- Keeps the tops of six battery packs in place in an aircraft. Datum: the middle of the group, on the packs' top faces.
- Packs: 25 kg each, in two rows of three with a 39 mm air gap between rows. Their feet are already held.
- Each has a peg on top, 8 mm in diameter and 10 high, at x = −134, 0 or 134 and y = ±33.
- Two fixed tongues between the rows, level with the packs' tops, have M8 threads at x = ±160, y = 0.
- The packs' handles begin 60 mm from the middle in y; 200 mm is free each way in x.
- Load: 9 g forward (along y), half of it at the top, so 1.1 kN a peg.
- Removed at each pack change, by hand. Dry bay with moving air.
- 2 a year.

One plate over all six pegs means two screws to undo at a pack change. The load lies in the plate's own plane, so a flat laser-cut piece of 6061-T6 is stiff enough without folds.

It is 350 × 90 × 6 mm, which leaves 15 mm to the packs' handles. Six 9 mm holes drop over the pegs with 0.5 mm of play all round, and two more take the M8 screws.

In a 9 g stop the plate is a beam between its screws, with 2.2 kN at each of three places. The middle sees 3.3 × 160 − 2.2 × 134 = 233 N m. Net of two peg holes, the modulus there is about 5500 mm³, so 43 MPa.

Two 80 × 30 mm slots lie over the gap between the rows. They save weight and let the fans draw air down past the packs.

The model, in build123d:

```python
"""Pack clamp."""

from build123d import *

CLEAR = {3: 3.4, 4: 4.5, 5: 5.5, 6: 6.6, 8: 9, 12: 13.5, 22: 22.4, 40: 40.5}  # clearance holes
PACK_XS = (134, 0, -134)
PACK_ROW = 122
PACK_PEG_Y = 89
PACK_CLAMP = (350, 90, 6)
PACK_SCREW_X = 160

with BuildPart() as clamp:
    with BuildSketch():
        RectangleRounded(*PACK_CLAMP[:2], 10)
        with GridLocations(PACK_XS[0], 2 * (PACK_ROW - PACK_PEG_Y), len(PACK_XS), 2):
            Circle(CLEAR[8] / 2, mode=Mode.SUBTRACT)
        with GridLocations(2 * PACK_SCREW_X, 0, 2, 1):
            Circle(CLEAR[8] / 2, mode=Mode.SUBTRACT)
        with GridLocations(PACK_XS[0], 0, 2, 1):
            SlotOverall(80, 30, mode=Mode.SUBTRACT)
    extrude(amount=PACK_CLAMP[2])

result = clamp.part
```
